Behind each oil sight glass of a gear case, the operator needs marks that show least, right and most oil, 11 mm apart, with the right level at mid-height. The marks go in a pocket 27 x 68 mm, 1 mm deep, with 3 mm corners; two 8 mm holes in its floor, 25 mm above and below the middle, let the oil in and must stay open. A gasket with a 24 x 65 mm opening is clamped over the pocket, and warm mineral oil stands against the marks for years; 100 are needed a year.

A flat plate does the whole job, so it is cut from 1 mm aluminium sheet, which fills the pocket flush and leaves the gasket a level seat. At 26.6 x 67.6 mm it drops in with 0.2 mm of play all round. The gasket laps its edge by 1.3 mm, so it needs no screws or glue.

Two 7 mm holes match the oil holes. They are 1 mm smaller, so even with the play they lie wholly over the oil holes and stay open at full width.

The three marks are lines 20 mm long, 0.3 mm wide and 0.3 mm deep, engraved by the same laser before it cuts the outline. White paint makes a bright ground behind dark oil. It is only 20 µm thick, so a line keeps about 0.26 mm of its width; an ordinary 80 µm coat would leave 0.14 mm. But the paint coats the lines too, and white on white they would show only by a faint shadow, which dark oil hides. So once the white is hard, all three are filled with black two-part epoxy paint, which stands up to warm mineral oil, and the face is wiped clean while the black is still wet.

The part in CadQuery (millimetres):

```python
"""Level scale."""

import cadquery as cq

SIDES = (-1, 1)
LEVEL_WINDOW = (27, 68)
LEVEL_HOLES = 50
SCALE_T, SCALE_TICKS, TICK_L = 1, (-11, 0, 11), 20  # ticks for least, right and most oil, filled with black over the white paint

plate = (
    cq.Workplane("XY")
    .box(LEVEL_WINDOW[0] - 0.4, LEVEL_WINDOW[1] - 0.4, SCALE_T, centered=(True, True, False))
    .edges("|Z")
    .fillet(3)
    .faces(">Z")
    .workplane(origin=(0, 0, SCALE_T))
    .pushPoints([(0, k * LEVEL_HOLES / 2) for k in SIDES])
    .hole(7)
    .faces(">Z")
    .workplane(origin=(0, 0, SCALE_T))
    .pushPoints([(0, y) for y in SCALE_TICKS])
    .rect(TICK_L, 0.3)
    .cutBlind(-0.3)
)

result = plate
```
